This shaft drives the tilting gear of a robot's wrist.

- Torque at the shaft: 247 Nm rated, 618 Nm at peak, reversing.
- Datum: floor of the gear pocket; heights measured outward.
- Tilting gear: module 3, 66 teeth, 20°, profile shift −0.4, at heights 4 to 54 mm. Centre distance 124.5 mm.
- Input wheel: 29.95 mm bore, pressed on a 30 mm seat, 21 mm wide, at heights 58 to 79 mm, 8 × 7 × 18 mm key.
- Two taper roller bearings, 20 × 47 × 15 mm, begin at heights 0 (going inward) and 82 mm (going outward). A shim of nominally 1 mm under the outer one sets the preload.
- Backlash in the mesh 0.15 mm as cut, since the teeth won't be ground after hardening; at assembly the bearings' eccentric bushes are turned until it is 0.05 mm.
- Oil lubricated.
- 400 a year.

The centre distance and the 66-tooth mate leave a pinion of 17 teeth. The mate's shift of −0.4 is answered by +0.4 here, which keeps the centre distance and thickens the small pinion's tooth roots, where they are weakest.

At peak the teeth carry 618 / 0.0255 = 24.2 kN. Over the gear's 50 mm that is about 1,450 MPa on the flanks, so the shaft is 16MnCr5, case-hardened, with the pinion cut in one piece with it. The teeth are 52 mm wide and overlap the gear by 1 mm at each end.

A 38 mm collar, 3 mm long, separates the pinion from the wheel and is the wheel's stop. On the 30 mm seat torsion reaches 16 × 618,000 / (π × 30³) = 117 MPa, not counting the keyway. The key alone can't carry the peak: 618 / 0.015 = 41.2 kN on its straight flank of 10 × 3 mm would be about 1,370 MPa. So the wheel is pressed on with 0.05 mm of interference, which puts about 170 MPa on the seat and, at a friction of 0.12, holds some 500 Nm, twice the rated torque. At peak the key takes the other 118 Nm, at about 260 MPa.

Both 20 mm journals and the wheel seat are ground after hardening. The outer shoulder is at 81 mm, which leaves room for the shim.

CAD program (CadQuery, mm):

```python
"""Idler shaft."""

import math
import cadquery as cq

LEAD = 1  # lead-in chamfer of bores and spigots
SHIM = 1  # DIN 988, picked in steps of 0.05 to preload each pair of taper roller bearings
LAST_PLAY = 0.025


def polar(r, angle):
    return r * math.cos(math.radians(angle)), r * math.sin(math.radians(angle))


def toothed(plane, m, teeth, backlash, shift):
    """The outline of a 20 degree involute gear with hobbed roots; a tooth stands on +x."""
    r, angle = m * teeth / 2, math.radians(20)
    tip = r + m * (1 + shift)
    base, corner = r * math.cos(angle), 0.25 * m
    half = (math.pi * m / 2 - backlash) / 2 + shift * m * math.tan(angle)
    involute = lambda a: math.tan(a) - a
    depth = (1.25 - shift) * m - corner
    across = half + depth * math.tan(angle) + corner / math.cos(angle)
    root = []
    for slope in (math.pi / 2, 0.6, angle):
        slide, reach = depth / math.tan(slope), depth / math.sin(slope) + corner
        x, y = r - reach * math.sin(slope), -reach * math.cos(slope)
        root.append((math.hypot(x, y), math.degrees((across + slide) / r + math.atan2(y, x))))
    radii = ((root[-1][0] + tip) / 2, tip)
    flank = [root[-1], *((q, math.degrees(half / r + involute(angle) - involute(math.acos(base / q)))) for q in radii)]
    step = 360 / teeth
    outline = plane.moveTo(*polar(root[0][0], -root[0][1]))
    for k in range(teeth):
        spot = lambda p, side, turn=k * step: polar(p[0], turn + side * p[1])
        outline = (
            outline
            .threePointArc(spot(root[1], -1), spot(root[2], -1))
            .threePointArc(spot(flank[1], -1), spot(flank[2], -1))
            .threePointArc(spot(flank[2], 0), spot(flank[2], 1))
            .threePointArc(spot(flank[1], 1), spot(flank[0], 1))
            .threePointArc(spot(root[1], 1), spot(root[0], 1))
            .threePointArc(polar(root[0][0], (k + 0.5) * step), spot(root[0], -1, (k + 1) * step))
        )
    return outline.close()


WHEEL_SEAT = 30
KEY_LENGTH = 18
KEY_WIDTH = 8
KEY_FLOOR = WHEEL_SEAT / 2 - 4
WRIST_RIGHT = -150
CHEEK = 130
PINION_MODULE, PINION_TEETH, PINION_SHIFT = 3, 17, 0.4
RIGHT_COVER_CEILING = 62
IDLER_SPAN = RIGHT_COVER_CEILING - WRIST_RIGHT - CHEEK
IDLER_PINION_FACE = (3, 55)
IDLER_WHEEL_FACE = (58, 79)
IDLER_SHAFT = [
    (0, -14), (10 - LEAD, -14), (10, -14 + LEAD), (10, 0), (13, 0),
    (13, IDLER_PINION_FACE[1]), (19, IDLER_PINION_FACE[1]),
    (19, IDLER_WHEEL_FACE[0]), (15, IDLER_WHEEL_FACE[0]),
    (15, IDLER_SPAN - SHIM - 0.5), (15 - 0.5, IDLER_SPAN - SHIM), (10, IDLER_SPAN - SHIM),
    (10, IDLER_SPAN + 14 - LEAD), (10 - LEAD, IDLER_SPAN + 14), (0, IDLER_SPAN + 14),
]
IDLER_KEY = IDLER_WHEEL_FACE[0] + 2

pinion = toothed(
    cq.Workplane("XY", origin=(0, 0, IDLER_PINION_FACE[0])),
    PINION_MODULE, PINION_TEETH, LAST_PLAY * PINION_MODULE, PINION_SHIFT,
).extrude(IDLER_PINION_FACE[1] - IDLER_PINION_FACE[0])

keyway = (
    cq.Workplane("YZ", origin=(KEY_FLOOR, 0, IDLER_KEY + KEY_LENGTH / 2))
    .slot2D(KEY_LENGTH, KEY_WIDTH, 90)
    .extrude(WHEEL_SEAT - KEY_FLOOR)
)

shaft = (
    cq.Workplane("XZ")
    .polyline(IDLER_SHAFT)
    .close()
    .revolve(360, (0, 0), (0, 1))
    .union(pinion)
    .cut(keyway)
)

result = shaft
```
